This is the visible body and spout of a two-handle basin faucet. It joins two water streams. Heights count from its rim; plan sizes from the midpoint between the valves.

- Valve axes: 101.6 mm apart, over 25 to 35 mm basin holes, on a ledge 50 mm deep.
- At each axis, from below: a brass supply shank with a 16.85 × 7.5 mm spigot, its shoulder at -6 mm, taking 30 N m.
- From above: a seat, M14 × 1 with a 16 mm flange, resting at 9 mm; and a bonnet, M18 × 1, its 22 mm washer resting at 29 mm.
- Knob skirts: 40 mm across, lowest at 25 mm.
- Outlet: axis 91 mm forward, 15/16-27 thread, aerator washer seating at 41 mm.
- A 4.8 mm lift rod passes upright, 5 mm behind the midpoint. Where no rod is fitted, a snap-in plug closes its hole: the 7.6 mm head rests at 22.5 mm, and the barbs catch 6.7 mm below that.
- Pressure 8.6 bar; chrome look; low weight.
- One sand core at most; taps need 3.5 pitches of run-out.
- 60,000 a year.

Chambers, cross passage and spout have to be one hollow, because only one core is allowed. I cast the body in brass in gravity dies, with the core held at both valves and the outlet. Walls are nominally 3 mm and the sides have 5° of draft. The underside is hollowed to save weight.

Collars 24 mm across leave 3 mm round the M18 thread. Pads at 23 mm keep 2 mm below the knobs. Each shank gets a 17 mm socket, which leaves a 0.075 mm brazing gap, in a 22 mm boss that passes the smallest hole.

The outlet has 2.7 mm of thread, then a 24.2 mm relief 3.3 mm long. That gives the tap its run-out and lets the aerator reach its shoulder. The rod's 5.5 mm hole runs through a boss in a dry pocket, so it needs no seal. Sealing faces, threads and rim are machined; polishing and chrome follow the brazing.

The model, in build123d:

```python
"""Body."""

from functools import cache
from math import exp, hypot, radians, tan
from build123d import *

CENTRES = 101.6
MIDDLE = (0, 0)
HOT, COLD = VALVES = [(-CENTRES / 2, 0), (CENTRES / 2, 0)]
OUTLET = (23.8, 0.941)  # 15/16-27, the regular male aerator thread
PORT = (14, 1)
BONNET = (18, 1)
BASE_R, SIDE_DRAFT, EDGE_R = 21.5, 5, 0.8
REACH, NOSE_R, NOSE_Z = 91, 18.1, 35
NOSE = (0, -REACH)
WAIST_ANGLE, ROOT_X, FLARE_R = 7, 17.5, 14
TOP_ROWS = [  # y, height on the middle, height beside the spout, half width of the spout's back
    (25, 19.7, 19.5, 20), (10, 22.3, 20.5, 20), (-5, 27, 21.4, 19), (-20, 33.2, 22.2, 18), (-35, 39.6, 24, 17),
    (-50, 45.8, 30, 16.5), (-65, 50.8, 37.5, 16.5), (-80, 54, 47, 17), (-95, 55.2, 52, 17), (-110, 52.8, 49.5, 17)]
UNDERSIDE = [(-22, 0), (-28.5, 10.5), (-37, 19.5), (-46, 27.3), (-56, 34.2), (-67, 38.5), (-75, 36.6), (-81, NOSE_Z)]  # y, z
PAD_Z = 23  # round pads under the knobs
ROD, PLUG_Z = (0, 5), 22.5  # the plug's level seat runs out at the back, so that it drains
WALL, CORNER_R, POCKET_Z = 3, 1.5, 7
DRY_W, DRY_Y, DRY_R = 56, -2, 6  # dry pocket round the lift rod hole
SPOUT_FLOOR = [(-21, 6), (-28, 15.2), (-36, 23), (-45, 30.6), (-55, 37.4), (-66, 41.7), (-75, 42.8), (-82, 43)]  # y, z
CHAMBER_R = 16.4
COLLAR_D, COLLAR_Z = 24, 29  # carries the bonnet
BOSS_D, BOSS_Z = 22, -6  # carries the shank, and passes a 25 mm basin hole
LAND_Z, INLET_BORE, INLET_Z, LEAD_IN = 9, 17, 2, 0.5  # the seat's land and the shank's socket
OUTLET_Z, THROAT_D = 41, 15  # the aerator's sealing shoulder
OUTLET_RELIEF, OUTLET_THREAD_Z = 24.2, 37.7  # the thread runs out in a relief, so that the aerator screws home on its washer
ROD_HOLE, ROD_SINK, ROD_SPOT = 5.5, 6.3, 8  # an upright guide for a 3/16 in lift rod
GUIDE_W, GUIDE_Z, GUIDE_L = 11, 15.5, 6.5  # the guide's boss under the top, and its length between the spot faces
PLUG_H = 3
UP = (Align.CENTER, Align.CENTER, Align.MIN)
DOWN = (Align.CENTER, Align.CENTER, Align.MAX)


def tap_drill(thread):
    return round((thread[0] - thread[1]) * 20) / 20


def turned(outline):
    """A solid of revolution about Z from (radius, z) corners."""
    with BuildPart() as part:
        with BuildSketch(Plane.XZ):
            with BuildLine():
                Polyline(outline, close=True)
            make_face()
        revolve(axis=Axis.Z)
    return part.part


def creases(part):
    """The edges at which two faces meet at an angle."""
    sides = {}
    for face in part.faces():
        for edge in face.edges():
            sides.setdefault(edge, []).append(face.normal_at(edge @ 0.5))
    return ShapeList(edge for edge, normals in sides.items() if normals[0].get_angle(normals[-1]) > 25)


def walls(inset=0, spout=True):
    """The drafted sides of base and spout."""
    with BuildPart() as part:
        with BuildSketch() as plan:
            SlotCenterToCenter(CENTRES, 2 * BASE_R)
            if spout:
                with BuildLine():
                    nose = CenterArc(NOSE, NOSE_R, -90, 90 + WAIST_ANGLE)
                    TangentArc(nose @ 1, (ROOT_X, -BASE_R), tangent=nose % 1)
                    Line((ROOT_X, -BASE_R), (0, -BASE_R))
                    mirror(about=Plane.YZ)
                make_face()
                fillet(plan.vertices().filter_by(lambda v: abs(abs(v.X) - ROOT_X) < 0.01), FLARE_R)
            if inset:
                offset(amount=-inset)
        extrude(amount=60, taper=SIDE_DRAFT)
    return part.part


@cache
def crown(inset=0):
    """All that lies under the top, where the spout's back rises out of the base in one surface."""
    with BuildPart() as part:
        for k, (y, middle, beside, half) in enumerate(TOP_ROWS):
            before, after = TOP_ROWS[max(k - 1, 0)], TOP_ROWS[min(k + 1, len(TOP_ROWS) - 1)]
            sink = inset * hypot(1, (after[1] - before[1]) / (after[0] - before[0]))
            line = [(x, beside - sink + (middle - beside) * exp(-(x / (half - inset / 4)) ** 4)) for x in range(-78, 79, 3)]
            with BuildSketch(Plane.XZ.offset(-y)):
                with BuildLine():
                    Spline(line, tangents=[(1, 0), (1, 0)])
                    Polyline(line[0], (line[0][0], -20), (line[-1][0], -20), line[-1])
                make_face()
        loft()
    return part.part


def beneath(line):
    """All that lies under a (y, z) line which runs out level at the nose."""
    with BuildPart() as part:
        with BuildSketch(Plane.YZ):
            with BuildLine():
                Spline(line, tangents=[Vector(line[1]) - Vector(line[0]), (-1, 0)])
                Polyline(line[-1], (-160, line[-1][1]), (-160, -60), (line[0][0], -60), line[0])
            make_face()
        extrude(amount=120, both=True)
    return part.part


def dry_side(grow=0):
    """What lies under the waterway's floor or behind its back wall."""
    with BuildPart() as part:
        with BuildSketch(Plane.XY.offset(POCKET_Z + grow)):
            with Locations((0, DRY_Y - grow)):
                RectangleRounded(DRY_W + 2 * grow, 40, DRY_R + grow, align=(Align.CENTER, Align.MIN))
        extrude(amount=25, taper=3)
        with Locations((0, 0, POCKET_Z + grow)):
            Box(200, 120, 30, align=DOWN)
        fillet(part.edges().filter_by(lambda e: abs(e.center().Z - POCKET_Z - grow) < 0.01 and e.length < 70), 2)
    return part.part


@cache
def body_outside():
    """Top and sides, down to the rim, with the pads and collars."""
    with BuildPart() as part:
        add(walls())
        add(crown(), mode=Mode.INTERSECT)
        fillet(part.faces().filter_by(GeomType.BSPLINE).sort_by(SortBy.AREA)[-1].edges(), EDGE_R)
        side = lambda z: (BASE_R - z * tan(radians(SIDE_DRAFT)), z)
        with Locations(VALVES):
            add(turned([(0, POCKET_Z), side(POCKET_Z), side(PAD_Z), (COLLAR_D / 2 + 1.3, PAD_Z),
                        (COLLAR_D / 2 + 0.3, PAD_Z + 1), (COLLAR_D / 2, COLLAR_Z), (0, COLLAR_Z)]))
    return part.part


@cache
def body_pocket():
    """The hollow underside, with the boss of the lift rod's guide."""
    with BuildPart() as part:
        add(walls(WALL, spout=False))
        add(crown(WALL), mode=Mode.INTERSECT)
        add(dry_side(), mode=Mode.INTERSECT)
        with BuildSketch(Plane.XY.offset(GUIDE_Z)):
            SlotCenterPoint(MIDDLE, ROD, GUIDE_W)
        extrude(amount=PAD_Z - GUIDE_Z, taper=-3, mode=Mode.SUBTRACT)
        fillet(creases(part.part).filter_by_position(Axis.Z, 1, NOSE_Z), CORNER_R)
    return part.part


def body_boss():
    return turned([(0, BOSS_Z), (BOSS_D / 2, BOSS_Z), (BOSS_D / 2 + 0.5, POCKET_Z - 1.5), (BOSS_D / 2 + 2, POCKET_Z), (0, POCKET_Z)])


def chamber():
    """The valve chamber rises into the pad, which keeps the wall even."""
    with BuildPart() as part:
        with Locations((0, 0, POCKET_Z + 2 * WALL)):
            Cone(CHAMBER_R + 0.5, CHAMBER_R, PAD_Z - POCKET_Z - 3 * WALL, align=UP)
        fillet(part.edges().sort_by(Axis.Z)[-1], CORNER_R)
    return part.part


@cache
def waterway():
    """Both valve chambers, the cross passage and the spout's passage."""
    with BuildPart() as part:
        add(walls(WALL))
        add(crown(WALL), mode=Mode.INTERSECT)
        add(beneath(SPOUT_FLOOR), mode=Mode.SUBTRACT)
        add(dry_side(WALL), mode=Mode.SUBTRACT)
        fillet(creases(part.part), CORNER_R)
        with Locations(VALVES):
            add(chamber())
    return part.part


with BuildPart() as body:
    add(body_outside())
    add(beneath(UNDERSIDE), mode=Mode.SUBTRACT)
    add(body_pocket(), mode=Mode.SUBTRACT)
    add(waterway(), mode=Mode.SUBTRACT)
    with Locations(VALVES):
        add(body_boss())
        bonnet, land, port, inlet = BONNET[0] / 2, tap_drill(BONNET) / 2, PORT[0] / 2, INLET_BORE / 2
        add(turned([(0, COLLAR_Z), (bonnet, COLLAR_Z), (bonnet, LAND_Z + 4), (land, LAND_Z + 4), (land, LAND_Z), (port, LAND_Z),
                    (port, INLET_Z), (inlet, INLET_Z), (inlet, BOSS_Z + LEAD_IN), (inlet + LEAD_IN, BOSS_Z), (0, BOSS_Z)]), mode=Mode.SUBTRACT)
    with Locations(NOSE):
        thread, relief = OUTLET[0] / 2, OUTLET_RELIEF / 2
        add(turned([(0, NOSE_Z), (thread, NOSE_Z), (thread, OUTLET_THREAD_Z), (relief, OUTLET_THREAD_Z), (relief, OUTLET_Z),
                    (THROAT_D / 2, OUTLET_Z), (THROAT_D / 2, OUTLET_Z + 4), (0, OUTLET_Z + 4)]), mode=Mode.SUBTRACT)
    with Locations((*ROD, PLUG_Z)):
        Cylinder(ROD_SPOT / 2, PLUG_H, align=UP, mode=Mode.SUBTRACT)
        CounterSinkHole(ROD_HOLE / 2, ROD_SINK / 2, GUIDE_L, 90)
    with Locations((*ROD, PLUG_Z - GUIDE_L)):
        Cylinder(ROD_SPOT / 2, WALL, align=DOWN, mode=Mode.SUBTRACT)

result = body.part
```
